This door closes the battery bay in the side of a tow tug, flush with the side plate, and keeps splashes out by squeezing a foam seal that pushes back with 160 N. From the centre of its opening, which is 484 mm wide and 333 mm high with 30 mm corners, x runs toward the hinges and z up: two hinge leaves need M4 threads at x 216, z -125.5, -97.5, 96.5 and 124.5, and a quarter-turn latch with an M19 body sits at x -204, z 84.5. Stiffening ribs 3 mm thick stand behind it, with tabs 16 mm long and 2.5 mm high: three on each long rib, 141 mm apart at z ±150.5, and one on each short rib at x ±226; the seal's seat lies 5 mm behind the outer face and the seal should close to 2 mm. Make 60 a year.

The seal sets the thickness: its seat is 5 mm back and it should close to 2 mm, so the sheet is 3 mm. I use S235, laser-cut and powder coated, 480 x 329 mm with 28 mm corners. That leaves an even 2 mm gap all round the opening.

A flat sheet this size would bow between latch and hinges under 160 N, so the ribs are welded to it. Eight slots of 16.3 x 3.3 mm locate their tabs without a jig. The tabs end 0.5 mm below the outer face, which leaves a shallow pocket for the weld to fill and be dressed flush.

Three millimetres is thin for an M4 thread that is loaded each time the door swings. The four hinge holes are therefore 5.5 mm, for press-in nuts. The latch gets a 19.3 mm round hole. Every feature is a through cut, so one laser program makes the whole blank.

The part in CadQuery (millimetres):

```python
"""Door, laid flat about the centre of its opening: x runs toward the hinges, y runs up (z in the text above), and the outer face is z = 0, with the sheet below it.

DOOR_X, DOOR_Z, HINGE_X, HINGE_Z and LATCH_AT are measured from the tug's own origin; DOOR_MID brings them to the opening's centre.
"""

import cadquery as cq

SKIN = 3
NUT_HOLE = {4: 5.5, 5: 6.5}
DOOR_X = (396, 876)
DOOR_Z = (195, 524)
DOOR_R = 28
DOOR_MID = (sum(DOOR_X) / 2, sum(DOOR_Z) / 2)
DOOR_W, DOOR_H = DOOR_X[1] - DOOR_X[0], DOOR_Z[1] - DOOR_Z[0]
RIB_IN = 14
TAB = 16
TAB_PITCH = 141
HINGE_X = 877
HINGE_Z = (248, 470)
HINGE_SCREWS = [(x, z) for x in (-25, 12) for z in (-14, 14)]
LATCH_AT = (432, 444)
LATCH_HOLE = 19.3

door = (
    cq.Workplane("XY")
    .rect(DOOR_W, DOOR_H)
    .extrude(-SKIN)
    .edges("|Z")
    .fillet(DOOR_R)
    .rarray(TAB_PITCH, DOOR_H - 2 * RIB_IN, 3, 2)
    .rect(TAB + 0.3, SKIN + 0.3)
    .cutThruAll()
    .rarray(DOOR_W - 2 * RIB_IN, 1, 2, 1)
    .rect(SKIN + 0.3, TAB + 0.3)
    .cutThruAll()
    .pushPoints([(LATCH_AT[0] - DOOR_MID[0], LATCH_AT[1] - DOOR_MID[1])])
    .circle(LATCH_HOLE / 2)
    .cutThruAll()
    .pushPoints([(HINGE_X + x - DOOR_MID[0], middle + z - DOOR_MID[1]) for middle in HINGE_Z for x, z in HINGE_SCREWS[:2]])
    .circle(NUT_HOLE[4] / 2)
    .cutThruAll()
)

result = door
```
